- Closes the top of a moving print head and holds its cable socket. Left and right heads should share it.
- Datum: the socket's centre, on the top face of the head's carriage flange.
- The flange ends 14 in front of the datum. M3 threads: ±13, 22 in front.
- 15-pin D socket: screws at ±16.65; the plug's shell is 26.1 × 9.3.
- The socket carries a board 40 wide, 7 below the datum, from 8 in front to 26 behind. Fingers must reach the plugs under it from behind.
- Filament enters 42 in front, 6.3 to the right on one head and to the left on the other.
- The cover below is 46 wide; its front is 60 ahead and its top edge 20 down.
- The other head comes within 26.5 of the centre line.
- Load: 50 N by hand on the plug, in or out.
- 1,600 a year.

Pulling the plug bends the sheet about the screws, 22 away. Flat steel 1 mm thick would see 50 × 22 / (39.2 × 1² / 6) = 168 MPa there, too near DC01's yield. Skirts folded down on all four sides turn it into a shallow box, so 1 mm is enough.

The hood is 46 wide, flush with the cover below. Front and side skirts are 20.5 deep and end 0.5 above that cover. The rear skirt is only 10 deep, so a finger gets to the plugs under the board. Corner reliefs 2 wide let the four bends meet without tearing.

The D cut-out, 28.8 × 11.4, passes the plug's shell. Two 6.4 holes, 6.3 either side of the middle, take a filament eye; each head uses one, and a single hood fits both. It is laser-cut, folded, tumbled and powder coated.

The model, in CadQuery:

```python
"""Hood. Carries the head's socket and board. The short rear skirt leaves the board's sockets open to a finger.
The brief's datum is at (0, PLUG_Y, CARRIAGE_TOP); the front is toward -Y."""

import math
import cadquery as cq

SIDES = (-1, 1)  # left, right
CLEAR = {2: 2.6, 2.5: 2.9, 3: 3.4, 4: 4.5, 5: 5.5, 8: 8.5}  # clearance holes
THIN = 1
HEAD_W = 46
CARRIAGE_TOP = 94
NOZZLE_X = 6.3
NOZZLE_Y = -56
EYE_D = 6.4
SHROUD_Y = -74
HOOD_LOW, HOOD_BACK, HOOD_BACK_LOW, HOOD_SCREWS = 74.5, 14, 85, [(-13, -36), (13, -36)]
PLUG_Y = -14
PLUG_SCREWS = 33.3
PLUG_CUT = (28.8, 11.4)

w, top, corner = HEAD_W / 2, CARRIAGE_TOP + THIN, 2 * THIN


def channel(plane, a, b, low_a, low_b, length):
    """The top panel from a to b with a skirt bent down at each end, to low_a and low_b."""
    return (
        plane.moveTo(a, low_a)
        .lineTo(a, top - corner)
        .tangentArcPoint((a + corner, top), relative=False)
        .lineTo(b - corner, top)
        .tangentArcPoint((b, top - corner), relative=False)
        .lineTo(b, low_b)
        .lineTo(b - THIN, low_b)
        .lineTo(b - THIN, top - corner)
        .tangentArcPoint((b - corner, top - THIN), relative=False)
        .lineTo(a + corner, top - THIN)
        .tangentArcPoint((a + THIN, top - corner), relative=False)
        .lineTo(a + THIN, low_a)
        .close()
        .extrude(length)
    )


def d_shape(plane, wide, high):
    """A D-sub's outline, whose sides lean by 10 degrees."""
    r = 0.3 * high
    x, y = wide / 2 - r, high / 2 - r
    lean = 2 * y / math.tan(math.radians(80))
    return plane.polyline([(-x, -y), (x, -y), (x - lean, y), (lean - x, y)]).close().offset2D(r)


sides = channel(
    cq.Workplane("XZ", origin=(0, HOOD_BACK - corner, 0)),
    -w, w, HOOD_LOW, HOOD_LOW, HOOD_BACK - SHROUD_Y - 2 * corner,
)
ends = channel(
    cq.Workplane("YZ", origin=(corner - w, 0, 0)),
    SHROUD_Y, HOOD_BACK, HOOD_LOW, HOOD_BACK_LOW, HEAD_W - 2 * corner,
)
plug = d_shape(cq.Workplane("XY", origin=(0, PLUG_Y, top)), *PLUG_CUT).extrude(-THIN)

hood = (
    sides.union(ends)
    .cut(plug)
    .copyWorkplane(cq.Workplane("XY", origin=(0, 0, top)))
    .pushPoints([(side * PLUG_SCREWS / 2, PLUG_Y) for side in SIDES])
    .hole(3.2)
    .pushPoints(HOOD_SCREWS)
    .hole(CLEAR[3])
    .pushPoints([(-NOZZLE_X, NOZZLE_Y), (NOZZLE_X, NOZZLE_Y)])  # for the filament's eye, of a left or a right head
    .hole(EYE_D)
)

result = hood
```
